When the motor unit of a bioreactor is lowered into place, this coupling half on the motor's shaft has to engage the stirrer without tools, and let go again when the unit is lifted off. All distances run down from the motor's mounting face: the 6 mm shaft is 20 mm long and cross-drilled 2 mm at 15 mm, a 2 mm spigot surrounds it, and the stirrer's steel tongue, 4 mm thick and 15 mm long, stands between 23 and 30 mm on a body of 15 mm diameter. A fixed bore of 22 mm encloses the coupling, which turns at up to 2,200 rpm with a peak of 0.28 N m, runs dry, and is never steamed because it leaves with the motor. Plan for 200 a year.

The coupling must slide on and off a steel tongue and run on it unlubricated. Acetal does that without galling, and it need not stand the autoclave. It is turned from bar, then slotted and drilled.

The slot is 4.5 mm wide, which gives the tongue 0.25 mm a side to enter and to take up a small offset. It is 7 mm deep and the tongue fills 6 mm of it, so 1 mm stays free at the tongue's tip and 1 mm under the coupling. The motor's weight therefore never rests on the stirrer.

The shaft reaches 10 mm into the 6.03 mm bore. A 2 mm pin right through both carries the torque. At peak it presses on each wall with 280/11 = 25 N over 2 × 5 mm, a mean of 2.5 MPa, which acetal bears easily. The 16 mm outside gives the pin those 5 mm walls and leaves 3 mm to the surrounding bore.

The model, in OpenSCAD:

```openscad
// Motor coupling. z = 0 is its slotted lower end, 29 mm below the motor's mounting face; z runs up, towards the motor.

$fn = 96;

COUPLING_D = 16;
COUPLING_H = 19;
SLOT = [4.5, 7];
CROSS_PIN_D = 2;
CROSS_PIN_Z = 14;
MOTOR_SHAFT_D = 6;
OUTWARD = [0, 90, 0];
eps = 0.01;

module ring(outer, inner, height) {
    difference() {
        cylinder(d = outer, h = height);
        translate([0, 0, -eps])
            cylinder(d = inner, h = height + 2 * eps);
    }
}

COUPLING_BORE = MOTOR_SHAFT_D + 0.03;

module coupling() {
    difference() {
        ring(COUPLING_D, COUPLING_BORE, COUPLING_H);
        translate([-SLOT[0] / 2, -COUPLING_D / 2 - eps, -eps])
            cube([SLOT[0], COUPLING_D + 2 * eps, SLOT[1] + eps]);
        translate([0, 0, CROSS_PIN_Z])
            rotate(OUTWARD)
                cylinder(d = CROSS_PIN_D, h = COUPLING_D + 2, center = true);
    }
}

coupling();
```
